Design the cheek that carries one side of a drone's pilot camera and shields its lens in a crash. Two identical cheeks stand upright between the frame's decks.

- Datum: the lower deck's upper face, with y measured from the frame's middle and the nose towards −y.
- The decks are 32 mm apart and 2.5 mm thick. Slots 7.8 mm long with round ends and 2.2 mm wide wait at y −97.5 in the lower deck and y −91 in the upper one.
- The inner faces of the cheeks stand 22 mm apart.
- The camera pivots at y −98.5, 16 mm up. A soft bush with a 4.3 mm spigot, 1.8 mm long, presses in there and takes the camera's M2 screw.
- Nothing may stick out above the upper deck.
- No separate fasteners to the decks.
- 100,000 a year.

The slots are 2.2 mm wide, so a 2 mm sheet slides in with little play. Phenolic laminate, routed, gives the whole shape in one flat cut, and the same piece serves left and right.

A tab 6 mm long enters each slot and is trapped once the decks are screwed together. The tabs are 2.3 mm high and end just inside the 2.5 mm decks. A cutter can't leave a sharp corner beside a tab, so round reliefs of 0.9 mm radius are cut there and the shoulders sit flat.

The front edge bulges forward at the pivot's height, to about 17 mm ahead of it, so that a knock meets the cheek before any lens that ends behind that edge. The back edge is drawn in to save weight.

The 4 mm hole at the pivot grips the soft spigot by 0.3 mm.

The part in build123d (millimetres):

```python
"""Camera plate, drawn lying flat: x is the brief's y, y is the height over the lower deck's upper face, and z is the sheet's thickness."""

from build123d import *

SKID_H = 10
ARM_T = 5
THIN_T = 2
BAY_H = 25
Z_ARM = SKID_H
Z_BRACE = Z_ARM + ARM_T
Z_BAY = Z_BRACE + THIN_T
Z_TOP = Z_BAY + BAY_H
PIVOT = (-98.5, 16)
CAGE_H = Z_TOP - Z_ARM
CAGE = [(-104, 0, 0.5), (-116, 16, 2), (-110.5, 28.5, 10), (-101.5, CAGE_H, 3), (-85, CAGE_H, 0.5), (-89.5, 19, 8), (-91, 0, 0.5)]
TAB_L = 6
TAB_H = 2.3
TAB_R = 0.5
TAB_RELIEF = 0.9
LOW_TAB_Y = -97.5
HIGH_TAB_Y = -91
SPACER_SEAT = 4


def both(x, y):
    return [(x, y), (-x, y)]


def profile(corners):
    """A face with rounded corners."""
    with BuildSketch(mode=Mode.PRIVATE) as sketch:
        with BuildLine():
            FilletPolyline([c[:2] for c in corners], radius=[c[2] for c in corners], close=True)
        make_face()
    return sketch.sketch


with BuildPart() as plate:
    with BuildSketch():
        add(profile(CAGE))
        for y, shoulder in ((LOW_TAB_Y, 0), (HIGH_TAB_Y, CAGE_H)):
            with Locations((y, shoulder)):
                RectangleRounded(TAB_L, 2 * TAB_H, TAB_R)
                with Locations(both(TAB_L / 2 + TAB_RELIEF, 0)):
                    Circle(TAB_RELIEF, mode=Mode.SUBTRACT)
        with Locations(PIVOT):
            Circle(SPACER_SEAT / 2, mode=Mode.SUBTRACT)
    extrude(amount=THIN_T)

result = plate.part
```
